In a robot joint, this housing holds a 76 x 17 mm stator of 1.2 N m, 6.5 to 23.5 mm in front of its rear joint face, with 67 mm windings that overhang 3.5 mm, and the 3,000 rpm shaft's 42 x 7 mm bearing (24 to 31 mm, pushed forward with 100 N) and 30 x 37 x 4 mm seal (31.5 to 35.5 mm). Its rear enters the 96 mm bore of a 102 mm case by 2.5 mm round a 75 mm brake; at 30 mm it meets a 107 mm ring and centres a gear collar of 66 mm bore, and the gear's teeth start at 36.5 mm, and the 61 mm wave generator inside them at 37.5 mm. On an 85 mm circle, seen from the front, four M4 ties pass at 20°, two M4 screws end 7.5 mm in front of the rear joint face at 45°, and 3 mm dowels end 2.5 mm in front of it at 335° and 5 mm behind the front joint face at 65°; leads arrive at 80°, 42 mm out. Yearly need: 300.

Stator, bearing, seal and both spigots must share one axis, so all are cut in one chucking from 6061 bar. The spigots, drawn at 95.99 and 65.99 mm, are turned to the measured bores of their neighbours, with 0.01 mm of play.

The stator is bonded against a shoulder, and an M3 and an M4 set screw through the wall lock it. The outside there is 94 mm, a 9 mm wall that leaves 2.25 mm on each side of the 4.5 mm tie holes. A cone then widens it to the 107 mm ring.

A groove in the front wall gives the windings 1 mm of air. The bearing seat is 42.01 mm, and its corner radius of 0.25 mm lets the ring reach its shoulder. A 1 mm lip in front stops the seal, which is pressed in from behind.

The dowel holes are 3.2 mm wide, so the dowels set the angle and the spigots alone centre. A notch 10 mm wide lets the leads in.

The part in build123d (millimetres):

```python
"""Motor housing. Its origin is the centre of the rear spigot's end, 2.5 behind the rear joint face, and z points to the front.
The Z_ heights count from the actuator's rear face, and put the rear joint face at 52."""

import math
from collections import namedtuple
from build123d import *

Pattern = namedtuple("Pattern", "circle count first")  # pitch circle, number of holes, angle of the first
PITCH = {2.5: 0.45, 3: 0.5, 4: 0.7, 5: 0.8}
CLEAR = {2.5: 2.9, 3: 3.4, 4: 4.5, 5: 5.5}
POINT = 118  # drill point
GAUGED = 0.01
LEAD, EDGE = 0.5, 0.3  # lead-in chamfer, broken edge
DOWEL_LOOSE = 3.2
DOWEL_ROOM = 5.5
CAN_D = 102
WAIST_D = 94
GEAR_D = 107
Z_MOTOR = 52
Z_WAIST = 57
Z_CONE = 75.5
Z_GEAR = 82
RIM_R = 1
WAIST_R = 3
STATOR_SCREWS, STATOR_SINK = {3: (240, 66.5), 4: (320, 73)}, LEAD  # thread: angle, height
SPLINE_SEAT = 66
TIE_SCREWS = Pattern(85, 4, 20)
CASE_SCREWS = Pattern(TIE_SCREWS.circle, 2, 45)
CASE_THREAD = 11
CASE_DOWEL = Pattern(TIE_SCREWS.circle, 1, 335)
MOTOR_DOWEL = Pattern(TIE_SCREWS.circle, 1, 65)  # loose in the motor housing: it clocks, and the front spigot centres
STATOR_OD = 76
STACK = 17
Z_STATOR = 58.5
Z_STATOR_TOP = Z_STATOR + STACK
FRONT_BEARING, Z_FRONT_BEARING = (30, 42, 7), 76  # 6806
FRONT_SEAT = FRONT_BEARING[1] + GAUGED
SEAT_CORNER = 0.25  # radius in the front seat: the 6806's own corner clears it, and the ring lies on the shoulder
SHAFT_SEAL, Z_SHAFT_SEAL = (30, 37, 4), 83.5
CAN_ID, Z_MOTOR_SPIGOT = 96, 49.5
Z_MOTOR_PILOT, MOTOR_HUB, Z_MOTOR_HUB = 87.5, (33, 43), 88.5
WINDING_ROOM, Z_WALL, Z_WINDING_ROOM = (48, 69), 76.5, 80
LEAD_NOTCH_W, LEAD_NOTCH_L, LEAD_NOTCH_R, Z_LEAD_NOTCH, CORNER_R = 10, 12, 45, 58, 2.5
SOCKET_ANGLE = 80
UP = (Align.CENTER, Align.CENTER, Align.MIN)
DOWN = (Align.CENTER, Align.CENTER, Align.MAX)
Z_SEAL_TRACK = Z_FRONT_BEARING + FRONT_BEARING[2]
MOTOR_HOUSING = [
    (STATOR_OD, Z_MOTOR_SPIGOT, 1), (CAN_ID - GAUGED, Z_MOTOR_SPIGOT, LEAD), (CAN_ID - GAUGED, Z_MOTOR), (CAN_D, Z_MOTOR, EDGE),
    (CAN_D, Z_WAIST, -RIM_R), (WAIST_D, Z_WAIST, -RIM_R), (WAIST_D, Z_CONE, -WAIST_R), (GEAR_D, Z_GEAR - 0.8), (GEAR_D, Z_GEAR, EDGE),
    (SPLINE_SEAT - GAUGED, Z_GEAR), (SPLINE_SEAT - GAUGED, Z_MOTOR_PILOT, LEAD), (MOTOR_HUB[1], Z_MOTOR_PILOT),
    (MOTOR_HUB[1], Z_MOTOR_HUB, EDGE), (MOTOR_HUB[0], Z_MOTOR_HUB), (MOTOR_HUB[0], Z_SHAFT_SEAL + SHAFT_SEAL[2]),
    (SHAFT_SEAL[1], Z_SHAFT_SEAL + SHAFT_SEAL[2]), (SHAFT_SEAL[1], Z_SEAL_TRACK, LEAD), (FRONT_SEAT, Z_SEAL_TRACK, -SEAT_CORNER),
    (FRONT_SEAT, Z_WALL, LEAD), (WINDING_ROOM[1], Z_WALL), (WINDING_ROOM[1], Z_STATOR_TOP), (STATOR_OD, Z_STATOR_TOP)]


def base(corners):
    """The height of a section's lowest face, which is the piece's origin."""
    return min(corner[1] for corner in corners)


def half_section(corners):
    """The sketch that a round piece is revolved from."""
    points = [(corner[0] / 2, corner[1] - base(corners)) for corner in corners]
    with BuildSketch(Plane.XZ) as sketch:
        with BuildLine():
            Polyline(*points, close=True)
        make_face()
        for point, corner in zip(points, corners):
            if len(corner) == 3:
                vertex = sketch.vertices().sort_by_distance((*point, 0))[0]
                if corner[2] > 0:
                    chamfer(vertex, corner[2])
                else:
                    fillet(vertex, -corner[2])
    return sketch.sketch


def polar(r, angle, z=0, side=0):
    """The point r outward and side sideways on the ray at this angle."""
    c, s = math.cos(math.radians(angle)), math.sin(math.radians(angle))
    return (r * c - side * s, r * s + side * c, z)


def spots(pattern):
    return [polar(pattern.circle / 2, pattern.first + 360 * k / pattern.count)[:2] for k in range(pattern.count)]


def on_top(places, z):
    """Places on a face that looks up."""
    return [Location((x, y, z)) for x, y in (spots(places) if isinstance(places, Pattern) else places)]


def beneath(places, z):
    """Places on a face that looks down."""
    return [place * Rot(180, 0, 0) for place in on_top(places, z)]


def radial(r, angle, z):
    """A place on a round wall, its z pointing outward."""
    return Location(Plane(polar(r, angle, z), z_dir=polar(1, angle)))


def point_length(d):
    return d / 2 / math.tan(math.radians(POINT / 2))


def drilled(d, depth):
    """A blind hole that ends in the drill's point."""
    Hole(d / 2, depth)
    with Locations(Location((0, 0, -depth), (180, 0, 0))):
        Cone(d / 2, 0, point_length(d), align=UP, mode=Mode.SUBTRACT)


def tapped(size, depth):
    """A blind thread, drilled three pitches deeper."""
    Hole(size / 2, depth)
    drilled(size - PITCH[size], depth + 3 * PITCH[size])


def sunk(d):
    """A 90 degree countersink, d across."""
    Cone(0, d / 2, d / 2, align=DOWN, mode=Mode.SUBTRACT)


z0 = base(MOTOR_HOUSING)
with BuildPart() as housing:
    revolve(half_section(MOTOR_HOUSING), Axis.Z)
    with BuildSketch(Plane.XY.offset(Z_WALL - z0)):  # room for the end windings
        Circle(WINDING_ROOM[1] / 2)
        Circle(WINDING_ROOM[0] / 2, mode=Mode.SUBTRACT)
    extrude(amount=Z_WINDING_ROOM - Z_WALL, mode=Mode.SUBTRACT)
    with BuildSketch():  # way for the motor leads
        with Locations(polar(LEAD_NOTCH_R - LEAD_NOTCH_L / 2, SOCKET_ANGLE)):
            RectangleRounded(LEAD_NOTCH_L, LEAD_NOTCH_W, CORNER_R, rotation=SOCKET_ANGLE)
    extrude(amount=Z_LEAD_NOTCH - z0, mode=Mode.SUBTRACT)
    with Locations(beneath(TIE_SCREWS, 0)):
        Hole(CLEAR[4] / 2, Z_GEAR - z0)
    with Locations(beneath(CASE_SCREWS, 0)):
        tapped(4, CASE_THREAD)
    with Locations(beneath(CASE_DOWEL, 0)):
        drilled(DOWEL_LOOSE, DOWEL_ROOM)
    with Locations(on_top(MOTOR_DOWEL, Z_GEAR - z0)):
        drilled(DOWEL_LOOSE, DOWEL_ROOM)
    for size, (angle, z) in STATOR_SCREWS.items():
        with Locations(radial(WAIST_D / 2, angle, z - z0)):
            Hole(size / 2, (WAIST_D - STATOR_OD) / 2 + 1)
        with Locations(radial(WAIST_D / 2 + 1, angle, z - z0)):
            sunk(size + 2 * (STATOR_SINK + 1))

result = housing.part
```
